Closes a delivery robot's base from below, over wet-mopped floors; 200 a year. Heights are from the floor, x and y from the robot's centre, front −y.

- Base plate: underside at 94, M4 threads at (±50, ±125) and (±92, ±55). The tips of two M4 fan screws reach the underside at (25, −143) and (−25, −193) and need clearance holes. Screw heads stand up to 3.3 mm proud at (±94, ±196), (±184, ±90), (±72, 16) and (±72, 206).
- Side covers end at 122, outline 447 x 535 mm, ends bowed R500.
- Wheels need everything beyond x ±107, y ±107.
- Air passes at (0, −168) and (0, 160), Ø56; sound at (0, 75), Ø46.
- A Ø14 sensor on each side, 107 up at y 0, must aim at the floor 350 from the centre.
- Two rear sensor mounts at x ±85, 107 up: spigot Ø21.6, key pin Ø2.6 at 11 mm radius. The left pin lies 15 degrees from straight down the wall, the right from straight up, both toward +x.
- Stay 80 above the floor.

At half a metre long and 200 a year, an injection mould isn't worth it. A sheet of ASA formed over one tool and trimmed on a router is, and ASA stands being mopped and knocked.

The pan's 2.5 mm floor lies flat on the base plate, with its underside at 91.5 mm. Screw heads drop into 12 mm holes.

The walls lean out 38 degrees. That angle comes from the side sensors. Sitting square in the wall at x 212 and 107 mm up, they look 38 degrees below level and meet the floor 107 / tan 38 = 137 mm further out, at x 349. The same lean frees the pan from its tool.

The upper edge ends 0.5 mm under the side covers. Air and sound pass through 6 mm slots, which leave bars between them where a large hole would leave none. The wheel cut-outs have 6 mm inside corners, so a 10 mm router bit gets round them.

The model, in build123d:

```python
"""Belly."""

import math
from build123d import *

HALF_W, HALF_L, END_R, CORNER_R = 222, 266, 500, 62
END_CENTRE = HALF_L - END_R
CORNER_X = HALF_W - CORNER_R
CORNER_Y = END_CENTRE + math.sqrt((END_R - CORNER_R) ** 2 - CORNER_X ** 2)
CORNERS = [(1, -1), (-1, -1), (-1, 1), (1, 1)]  # front left, front right, rear right, rear left
WALL = 2.5  # formed and moulded covers
CLEAR = {3: 3.4, 4: 4.5, 5: 5.5, 6: 6.6, 8: 9}


def four(x, y):
    return [(sx * x, sy * y) for sx, sy in CORNERS]


def moved_by(points, centre):
    return [(x + centre[0], y + centre[1]) for x, y in points]


BOTTOM_Z = (94, 99)
FRAME_POSTS = four(94, 196) + four(184, 90)
RAIL_Y = (-30, 252)
RAIL_SCREWS = moved_by(four(72, 95), (0, sum(RAIL_Y) / 2))
FAN_AT = (0, -168)
FAN_SCREWS = [(25, 25), (-25, -25)]
SPEAKER_AT = (0, 75)
VENT_AT = (0, 160)
DROP_D = 14
DROP_Z = 107
REAR_DROP_X = 85
WEDGE_HOLE = 22
WEDGE_KEY = 3
WEDGE_CLOCK = 15
WELL = 107
BELLY = [(22, BOTTOM_Z[0] - WALL), (-1.5, 121.5)]
BELLY_ROOM = [(23.2, BOTTOM_Z[0]), (-6.4, 131.5)]
BELLY_SCREWS, PAN_EDGE = four(50, 125) + four(92, 55), 5
DOWN = (Align.CENTER, Align.CENTER, Align.MAX)


def level(z):
    return Plane.XY.offset(z)


def plan(inset, z=0):
    k = (END_R - inset) / (END_R - CORNER_R)
    side, bow = (HALF_W - inset, CORNER_Y), (CORNER_X * k, END_CENTRE + (CORNER_Y - END_CENTRE) * k)
    with BuildSketch(level(z)) as outline:
        with BuildLine():
            for m in (1, -1):
                Line((m * side[0], -m * side[1]), (m * side[0], m * side[1]))
                RadiusArc((m * side[0], m * side[1]), (m * bow[0], m * bow[1]), inset - CORNER_R)
                RadiusArc((m * bow[0], m * bow[1]), (-m * bow[0], m * bow[1]), inset - END_R)
                RadiusArc((-m * bow[0], m * bow[1]), (-m * side[0], m * side[1]), inset - CORNER_R)
        make_face()
    return outline.sketch


def bow_place(x, z, inset):
    """On the rear bow at x; its +y points outward."""
    return Pos(0, END_CENTRE, z) * Rot(0, 0, -math.degrees(math.asin(x / (END_R - inset)))) * Pos(0, END_R - inset, 0)


def skin(rows, edge=0, foot=0):
    """The solid through rows of (inset, z), its top edge or its foot rounded; a last row that steps down again is a recess in its top."""
    recess = rows[-1][1] < rows[-2][1]
    with BuildPart() as body:
        loft([plan(*row) for row in (rows[:-2] if recess else rows)], ruled=True)
        if edge or foot:
            fillet(body.edges().group_by(Axis.Z)[-1 if edge else 0], edge or foot)
        if recess:
            loft([plan(*row) for row in rows[-2:]], ruled=True, mode=Mode.SUBTRACT)
    return body.part


def bores(plane, points, d, depth):
    with Locations(plane), Locations(*points):
        Cylinder(d / 2, depth, align=DOWN, mode=Mode.SUBTRACT)


BOTTOM_OPENINGS = [(FAN_AT, 56), (SPEAKER_AT, 46), (VENT_AT, 56)]
ROUTER_R = 5
GRILLE = [(at[0], at[1] + k * 10, 2 * math.sqrt((d / 2) ** 2 - (k * 10) ** 2)) for at, d in BOTTOM_OPENINGS for k in range(-2, 3)]
GRILLE_W, HEAD_HOLE = 6, 12
BELLY_SLOPE = (BELLY[0][0] - BELLY[1][0]) / (BELLY[1][1] - BELLY[0][1])
DROP_INSET = BELLY[0][0] - (DROP_Z - BELLY[0][1]) * BELLY_SLOPE
BELLY_LEAN = Rot(90 + math.degrees(math.atan(BELLY_SLOPE)), 0, 0)
SIDE_DROPS = [Rot(0, 0, angle) * Pos(0, DROP_INSET - HALF_W, DROP_Z) * BELLY_LEAN for angle in (90, 270)]  # left, right
WEDGES = [bow_place(m * REAR_DROP_X, DROP_Z, DROP_INSET) * Rot(0, 0, 180) * BELLY_LEAN * Rot(0, 0, 90 + m * (90 - WEDGE_CLOCK)) for m in (1, -1)]  # rear left, rear right
WEDGE_KEY_AT = (0, WEDGE_HOLE / 2)

with BuildPart() as belly:
    add(skin(BELLY, foot=PAN_EDGE))
    add(skin(BELLY_ROOM, foot=PAN_EDGE - WALL), mode=Mode.SUBTRACT)
    with BuildSketch(level(BELLY[0][1])):
        with Locations(*four(WELL + 100, WELL + 100)):
            RectangleRounded(200, 200, ROUTER_R + 1)
    extrude(amount=40, mode=Mode.SUBTRACT)
    with BuildSketch(level(BELLY[0][1])):  # fan, speaker and air outlet
        for x, y, length in GRILLE:
            with Locations((x, y)):
                SlotOverall(length, GRILLE_W)
    extrude(amount=WALL, mode=Mode.SUBTRACT)
    bores(level(BOTTOM_Z[0]), FRAME_POSTS + RAIL_SCREWS, HEAD_HOLE, WALL)
    for place in SIDE_DROPS:
        bores(Plane(place), [(0, 0)], DROP_D, 2 * WALL)
    for place in WEDGES:
        bores(Plane(place).offset(1), [(0, 0)], WEDGE_HOLE, 2 * WALL)
        bores(Plane(place).offset(1), [WEDGE_KEY_AT], WEDGE_KEY, 2 * WALL)
    bores(level(BOTTOM_Z[0]), BELLY_SCREWS + moved_by(FAN_SCREWS, FAN_AT), CLEAR[4], WALL)

result = belly.part
```
